Twenty arc magnets are glued round a steel rotor. While the glue sets they attract and push one another about, and uneven spacing makes the motor cog. This part spaces them.

- Rotor: 61 mm diameter, rising from a flat collar 67 across. The collar's face is the datum.
- Magnets: 8.5 wide and 24 long, 3 thick in the middle and 2.5 at the edges. They start 2 mm above the datum, at 18° steps.
- A tape is wound over the magnets at 67 diameter, so nothing may stand above their edges, which lie at 66.
- It must not carry flux from one magnet to the next.
- Glued in place; 300 rpm; warm, below 100 °C.
- Quantity: 1,500 a year.

Twenty equal gaps repeated 1,500 times a year suit a mould, and plastic doesn't short the magnets' flux. PBT with 30% glass keeps its shape in the warm rotor.

The cage is a ring 2 mm high, on which the magnets stand, with twenty fingers rising 10 mm between them. The fingers reach less than half of the magnets' length. That is enough to space them and keeps the thin fingers short; each is only 1.0 to 1.7 mm wide at its foot.

The windows are 8.6 at the foot for magnets of 8.5, so a magnet can shift by 0.05 each way. They widen slightly upward, which lets the part leave the mould and leads the magnets in.

The bore is 61.1, an easy fit for glue on the rotor. The outside is 66 at the foot and tapers inward, so the tape touches only magnets.

CAD program (FreeCAD, mm):

```python
"""Magnet cage. Sits on the hub's collar. The magnets stand on its ring, and its fingers keep them evenly spaced."""

from math import radians, tan

import FreeCAD as App
import Part
from FreeCAD import Vector

DRAFT = 1
STATOR_BORE = 68
POLES = 20
AIR_GAP = 0.5
MAGNET_T = 3
MAGNET_W = 8.5
ROTOR_D = STATOR_BORE - 2 * AIR_GAP
YOKE_D = ROTOR_D - 2 * MAGNET_T
CAGE_ID, CAGE_OD, CAGE_T, FINGER_L, WINDOW_W = YOKE_D + 0.1, 66, 2, 10, MAGNET_W + 0.1


def rectangle(x, length, width, z):
    """A rectangular wire at height z, centred on (x, 0)."""
    a, b = length / 2, width / 2
    return Part.makePolygon([
        Vector(x - a, -b, z),
        Vector(x + a, -b, z),
        Vector(x + a, b, z),
        Vector(x - a, b, z),
        Vector(x - a, -b, z),
    ])


height = CAGE_T + FINGER_L
lean = height * tan(radians(DRAFT))
cage = Part.makeCone(CAGE_OD / 2, CAGE_OD / 2 - lean, height)
cage = cage.cut(Part.makeCone(CAGE_ID / 2, CAGE_ID / 2 + lean, height))

radius = (CAGE_ID + CAGE_OD) / 4
spread = 2 * FINGER_L * tan(radians(DRAFT * 0.6))
window = Part.makeLoft([
    rectangle(radius, MAGNET_T + 1, WINDOW_W, CAGE_T),
    rectangle(radius, MAGNET_T + 1 + spread, WINDOW_W + spread, height),
], True, True)
windows = [window.rotated(Vector(0, 0, 0), Vector(0, 0, 1), i * 360 / POLES) for i in range(POLES)]
cage = cage.cut(windows)

result = cage
Part.show(result)
```
